Chassis of a window cleaning robot; it carries the other units. Origin mid-robot, z up from the glass, mm.

- Wheels at x=±74: rubber lips, R29.4, run on its underside at z=18.5. Air at −2,800 Pa enters round the shafts.
- Shell: seam z=33.5, ends R68 about x=±73.5, waist 123. Screws (±126,±22), ±(24,52.3), seated near z=50.
- Duct cover: underside z=25.2. Foam line R24 round wheels, 36 wide between, 13 wide out to x=±114.
- Screw seats, z=30: ±(105,−21), ±(114.5,32); fan (38.1,−25.5), (26.5,40.4), (−33.4,25.9), (−23.9,−37.9); tank (−1,−50), (118,−39).
- Exhaust (−7,50); motor air (−12,−28).
- Filler (14.5,−48.6), 9.4 across; strap hole (0,−38).
- Spray axis x=49, z=27; seat face y=−60.2.
- Battery 52x29x29 at (−70,44.8); sensors 6x9 at ±(12,52); receiver 6x7 at (0,35).
- Safety rope, 4 mm, at the −x end, z=27: 450 N.

50,000 a year.

So many seats in one piece call for a moulding, and at 50,000 a year its tool pays. ABS is stiff and takes tapping screws. The floor is 1.8 mm and the skirt 2.2 mm, with 2° of draft.

The duct's wall is moulded on the floor and stops 1 mm under the cover, which leaves room for squeezed foam. Bosses rise to z = 30 and locate the units as well as holding them. The shell's posts are hollow, 7.5 mm wide at the foot, so that screw and driver pass up inside to a seat just under z = 50.

The rope decides the −x end. Its 4.5 mm eye goes through 4.3 mm of wall into a 13 mm pocket for the knot, open from below. A rib ties the pocket to both neighbouring posts, so the jerk spreads beyond the skirt. The eye's mouth is flared against chafing. The eye and the spray's funnel lie across the mould's opening, so each needs a side pin.

The model, in FreeCAD:

```python
"""Base."""

import math
import FreeCAD as App
import Part
from FreeCAD import Vector

WHEEL_X = 74  # each wheel's axis from the middle
END_X, END_R, WAIST = 73.5, 68, 61.5  # plan at the seam: centres and radius of the ends, half width in the middle
FOOT = 18.5
SEAM = 33.5
SKIRT_DRAFT = 2
NOZZLE_X, NOZZLE_Z, NOZZLE_MOUTH, NOZZLE_THROAT = 49, 27, 11.6, 4.4
ROPE_Z, ROPE_HOLE, ROPE_WALL = 27, 4.5, 4.4  # eye for the 4 mm safety rope in the end of the skirt
KNOT_L, KNOT_W, KNOT_CORNER = 13, 13, 3  # pocket behind the eye, open from below: with the pad off, the rope is pushed in and knotted there
WALL, SKIN, DRAFT = 1.8, 2.2, 1  # inner walls, outer walls, usual draft
TONGUE = 1
TONGUE_H = 2
PILOT = 2.3
CLEAR = 3.2
BOSS = 6.2
FLOOR = FOOT + WALL
POST_TOP, POST_D = 50, 10.6  # hollow posts that take the shell's screws
POSTS = [(126, 22), (126, -22), (-126, 22), (-126, -22), (24, 52.3), (-24, -52.3)]
CUP_SEAT = 30
VENT_R, DUCT_R, DUCT_HALF, DUCT_WALL = 19.5, 24, 18, 1.6  # opening over each wheel; the duct's wall, to its middle
NOSE_X = 114
NOSE_HALF = 6.5
PLATE = 27  # top of the duct cover
GASKET_T = 1.5
SQUEEZE = 0.5
DUCT_SCREWS = [(side * x, side * y) for x, y in ((105, -21), (114.5, 32)) for side in (1, -1)]
FAN_LUGS, LUG_OUT = (-35, 55, 141, 236), 6  # angles of the fan's screws, and how far they stand from its chamber
VOLUTE_R, VOLUTE_STEP, VOLUTE_TURN = 39.5, 1.75, 110  # two half circles that widen toward the outlet
OUTLET_X, OUTLET_W, OUTLET_Y0, OUTLET_Y1 = -7, 20, 44.5, 55.5
INLET = (-12, -28)  # slots in the floor for the air that cools the fan motor
TANK_WALL = 1.5
TANK_SCREWS = [(-1, -50), (118, -39)]
FILLER, FILLER_D, TETHER = (14.5, -48.6), 6.4, (0, -38)
NOZZLE_Y = -60.2
BATTERY = (-70, 44.8)
CELL_D = 14.5
BATTERY_L = 52
EYES, EYE_SIZE = [(12, 52), (-12, -52)], (6, 9, 7)  # edge sensors
LOW_RECEIVER, LOW_RECEIVER_SIZE = (0, 35), (6, 7, 3.5)  # looks through the pane from between the pads, for the remote indoors


def lean(height, angle=DRAFT):
    return abs(height) * math.tan(math.radians(angle))


def polar(r, angle):
    return r * math.cos(math.radians(angle)), r * math.sin(math.radians(angle))


def arc(x, y, r, *angles):
    """Three points of an arc round x, y."""
    return [(x + polar(r, angle)[0], y + polar(r, angle)[1]) for angle in angles]


def half_turn(arcs):
    return [[(-x, -y) for x, y in points] for points in arcs]


def closed(arcs):
    """A wire of arcs, with straight lines between those that don't meet."""
    edges = []
    for points, following in zip(arcs, arcs[1:] + arcs[:1]):
        a, b, c = [Vector(x, y, 0) for x, y in points]
        edges.append(Part.Arc(a, b, c).toShape())
        start = Vector(following[0][0], following[0][1], 0)
        if c.distanceToPoint(start) > 1e-6:
            edges.append(Part.LineSegment(c, start).toShape())
    return Part.Wire(edges)


def drafted(outline, z0, z1, angle=DRAFT):
    """The outline at z0, drawn to z1 and narrowing on the way."""
    first = outline(0).translated(Vector(0, 0, z0))
    last = outline(lean(z1 - z0, angle)).translated(Vector(0, 0, z1))
    return Part.makeLoft([first, last], True, True)


def pegs(points, d, z0, z1, angle=DRAFT):
    """A round peg at each point, d across at z0 and narrowing toward z1."""
    row = []
    up = Vector(0, 0, 1 if z1 > z0 else -1)
    for x, y in points:
        if angle:
            row.append(Part.makeCone(d / 2, d / 2 - lean(z1 - z0, angle), abs(z1 - z0), Vector(x, y, z0), up))
        else:
            row.append(Part.makeCylinder(d / 2, abs(z1 - z0), Vector(x, y, z0), up))
    return row


def turned(profile, origin, axis):
    """Round pieces end to end along the axis, from pairs of radius and height."""
    pieces = []
    for (r0, h0), (r1, h1) in zip(profile, profile[1:]):
        start = origin + axis * h0
        if abs(r1 - r0) < 1e-6:
            pieces.append(Part.makeCylinder(r0, h1 - h0, start, axis))
        else:
            pieces.append(Part.makeCone(r0, r1, h1 - h0, start, axis))
    return pieces


# Each outline is a function that gives its wire, drawn in by an inset.


def oblong(x0, x1, y0, y1, r=0):
    def outline(inset):
        left, right, low, high = x0 + inset, x1 - inset, y0 + inset, y1 - inset
        if not r:
            corners = [(left, low), (right, low), (right, high), (left, high), (left, low)]
            return Part.makePolygon([Vector(x, y, 0) for x, y in corners])
        return closed([
            arc(x1 - r, y1 - r, r - inset, 0, 45, 90),
            arc(x0 + r, y1 - r, r - inset, 90, 135, 180),
            arc(x0 + r, y0 + r, r - inset, 180, 225, 270),
            arc(x1 - r, y0 + r, r - inset, 270, 315, 360),
        ])
    return outline


WAIST_R = (END_X**2 + WAIST**2 - END_R**2) / (2 * (END_R - WAIST))
WAIST_ANGLE = math.degrees(math.atan2(END_X, WAIST + WAIST_R))


def plan(inset=0):
    """Two round ends and the hollow arcs of the waist."""
    def outline(more):
        total = inset + more
        half = [
            arc(END_X, 0, END_R - total, -90 - WAIST_ANGLE, 0, 90 + WAIST_ANGLE),
            arc(0, WAIST + WAIST_R, WAIST_R + total, 270 + WAIST_ANGLE, 270, 270 - WAIST_ANGLE),
        ]
        return closed(half + half_turn(half))
    return outline


def half_width(x):
    if abs(x) < WAIST_R * math.sin(math.radians(WAIST_ANGLE)):
        return WAIST + WAIST_R - math.sqrt(WAIST_R**2 - x * x)
    return math.sqrt(END_R**2 - (abs(x) - END_X) ** 2)


def duct(grow=0):
    """The duct's plan: a chamber over each wheel, joined under the fan."""
    def outline(inset):
        g = grow - inset
        # directions from the wheel to the centres of the fillets
        nose = math.degrees(math.asin((NOSE_HALF + 4) / (DUCT_R + 4)))
        neck = 180 - math.degrees(math.asin((DUCT_HALF + 4) / (DUCT_R + 4)))
        nose_x, nose_y = polar(DUCT_R + 4, nose)
        neck_x, neck_y = polar(DUCT_R + 4, neck)
        right = [
            arc(WHEEL_X + nose_x, nose_y, 4 - g, 270, 225 + nose / 2, 180 + nose),
            arc(WHEEL_X, 0, DUCT_R + g, nose, 90, neck),
            arc(WHEEL_X + neck_x, neck_y, 4 - g, 180 + neck, 225 + neck / 2, 270),
        ]
        left = [[(-x, y) for x, y in reversed(points)] for points in reversed(right)]
        half = [arc(NOSE_X - NOSE_HALF, 0, NOSE_HALF + g, -90, 0, 90)] + right + left
        return closed(half + half_turn(half))
    return outline


def on_volute(angle, out):
    """The place that stands so far outside the fan's chamber."""
    half = -1 if 0 < angle - VOLUTE_TURN < 180 else 1
    x, y = polar(half * VOLUTE_STEP, VOLUTE_TURN)
    dx, dy = polar(VOLUTE_R + half * VOLUTE_STEP + out, angle)
    return x + dx, y + dy


FAN_SCREWS = [on_volute(angle, LUG_OUT) for angle in FAN_LUGS]


def air_slots():
    r = 2.8 / 2
    reach = (OUTLET_Y1 - OUTLET_Y0) / 2 - r
    wire = closed([arc(0, reach, r, 0, 90, 180), arc(0, -reach, r, 180, 270, 360)])
    slot = Part.Face(wire).extrude(Vector(0, 0, WALL))
    return [
        slot.translated(Vector(x + 4.2 * i, y, FOOT))
        for x, y in (INLET, (OUTLET_X, (OUTLET_Y0 + OUTLET_Y1) / 2))
        for i in range(-2, 3)
    ]


ROPE_X = -END_X - END_R + ROPE_WALL  # inner face of the rope's eye


def nozzle_recess(reach=10):
    """The funnel that the spray leaves by, drawn out to a reach from its boss."""
    deep, mouth = NOZZLE_Y + half_width(NOZZLE_X), NOZZLE_MOUTH / 2
    profile = [(NOZZLE_THROAT / 2, -0.5), (NOZZLE_THROAT / 2, 1), (mouth, deep - 0.6), (mouth + 0.1, deep + 3), (mouth + 0.1, reach)]
    return turned(profile, Vector(NOZZLE_X, NOZZLE_Y, NOZZLE_Z), Vector(0, -1, 0))


def rope_eye(reach=8):
    """Its mouth is flared, so that it doesn't chafe the rope."""
    r = ROPE_HOLE / 2
    profile = [(r, -0.5), (r + 0.06, ROPE_WALL - 0.9), (r + 0.9, ROPE_WALL), (r + 0.9, reach)]
    return turned(profile, Vector(ROPE_X, 0, ROPE_Z), Vector(-1, 0, 0))


def knot_pocket():
    return drafted(oblong(ROPE_X, ROPE_X + KNOT_L, -KNOT_W / 2, KNOT_W / 2, KNOT_CORNER), FOOT, SEAM)


def make_fittings(screws):
    x, y = BATTERY
    duct_wall = drafted(duct(DUCT_WALL / 2 + 0.05), FLOOR, PLATE - WALL - GASKET_T + SQUEEZE)
    duct_wall = duct_wall.cut(drafted(duct(-DUCT_WALL / 2 + 0.05), PLATE - WALL, FLOOR))
    chimney = drafted(oblong(OUTLET_X - OUTLET_W / 2 - 1.6, OUTLET_X + OUTLET_W / 2 + 1.6, OUTLET_Y0 - 1.8, WAIST - 1, 1), FLOOR, PLATE - WALL - 0.2)  # exhaust chimney
    chimney = chimney.cut(drafted(oblong(OUTLET_X - OUTLET_W / 2 - 0.2, OUTLET_X + OUTLET_W / 2 + 0.2, OUTLET_Y0 - 0.4, WAIST + 1, 0.5), PLATE, FLOOR))
    parts = [chimney]
    parts += pegs(screws, BOSS, FLOOR, CUP_SEAT)
    parts += pegs(FAN_SCREWS, BOSS + 1.8, FLOOR, PLATE - WALL)  # shoulders under the duct cover
    for side in (1, -1):  # the battery's cradle
        end_x = x + side * (BATTERY_L / 2 + 1.2)
        side_y = y + side * (CELL_D + 0.4)
        parts.append(drafted(oblong(end_x - 0.8, end_x + 0.8, y - 8, y + 8, 0.5), FLOOR, FLOOR + 10))
        parts.append(drafted(oblong(x - 16, x + 16, side_y - 0.7, side_y + 0.7, 0.5), FLOOR, FLOOR + 2.8))
    for places, (length, width, _), high in ((EYES, EYE_SIZE, 2.8), ([LOW_RECEIVER], LOW_RECEIVER_SIZE, 1.2)):
        for at_x, at_y in places:
            outer, inner = [
                Part.makeBox(length + more, width + more, high, Vector(at_x - (length + more) / 2, at_y - (width + more) / 2, FLOOR))
                for more in (2.7, 0.3)
            ]
            parts.append(outer.cut(inner))
    parts.append(drafted(oblong(NOZZLE_X - 6.8, NOZZLE_X + 6.8, -END_R - 2, NOZZLE_Y + lean(NOZZLE_Z - FLOOR), 0.5), FLOOR, SEAM))
    post_x, post_y = POSTS[2]
    parts.append(drafted(oblong(post_x - WALL / 2, post_x + WALL / 2, -post_y, post_y), FLOOR, SEAM))  # ties the knot's pocket to both posts
    return duct_wall.fuse(parts).removeSplitter()


def floor_openings():
    openings = air_slots()
    for x, y in EYES:
        half_x, half_y = (EYE_SIZE[0] - 2) / 2, (EYE_SIZE[1] - 1.6) / 2
        openings.append(drafted(oblong(x - half_x, x + half_x, y - half_y, y + half_y, 1), FOOT, FLOOR, 0))
    for (x, y), r in (
        ((WHEEL_X, 0), VENT_R),
        ((-WHEEL_X, 0), VENT_R),
        (LOW_RECEIVER, LOW_RECEIVER_SIZE[0] / 2 - 0.5),
        (FILLER, FILLER_D / 2 + TANK_WALL + 0.2),
        (TETHER, 1.6),
    ):
        openings.append(Part.makeCylinder(r, WALL, Vector(x, y, FOOT)))
    return openings


def make_base():
    screws = DUCT_SCREWS + FAN_SCREWS + TANK_SCREWS
    room = drafted(plan(SKIN), SEAM, FLOOR, SKIRT_DRAFT).cut(make_fittings(screws))

    base = drafted(plan(), SEAM, FOOT, SKIRT_DRAFT)
    base = base.makeFillet(1, [e for e in base.Edges if e.CenterOfMass.z < FOOT + 0.01])
    base = base.cut(room)

    tongue = drafted(plan(SKIN - TONGUE), SEAM, SEAM + TONGUE_H, 3).cut(drafted(plan(SKIN), SEAM, SEAM + TONGUE_H, 0))
    around = oblong(ROPE_X - KNOT_L, ROPE_X + KNOT_L + WALL, -KNOT_W / 2 - WALL, KNOT_W / 2 + WALL, KNOT_CORNER + WALL)
    knot_wall = drafted(around, FLOOR, SEAM + TONGUE_H).common(drafted(plan(SKIN - 0.5), FLOOR, SEAM + TONGUE_H, 0))
    base = base.fuse(tongue).fuse(knot_wall).removeSplitter()
    base = base.cut(knot_pocket())

    base = base.fuse(pegs(POSTS, POST_D, FLOOR, POST_TOP)).removeSplitter()
    base = base.cut(pegs(POSTS, POST_D - 3.1, FOOT, POST_TOP - WALL))
    base = base.cut(pegs(POSTS, CLEAR, POST_TOP - WALL, POST_TOP, 0))
    base = base.cut(pegs(screws, PILOT + 0.1, CUP_SEAT, FLOOR, 0.5))
    base = base.cut(floor_openings())  # openings in the floor
    base = base.cut(nozzle_recess())
    base = base.cut(rope_eye())
    return base.removeSplitter()


result = make_base()
Part.show(result)
```
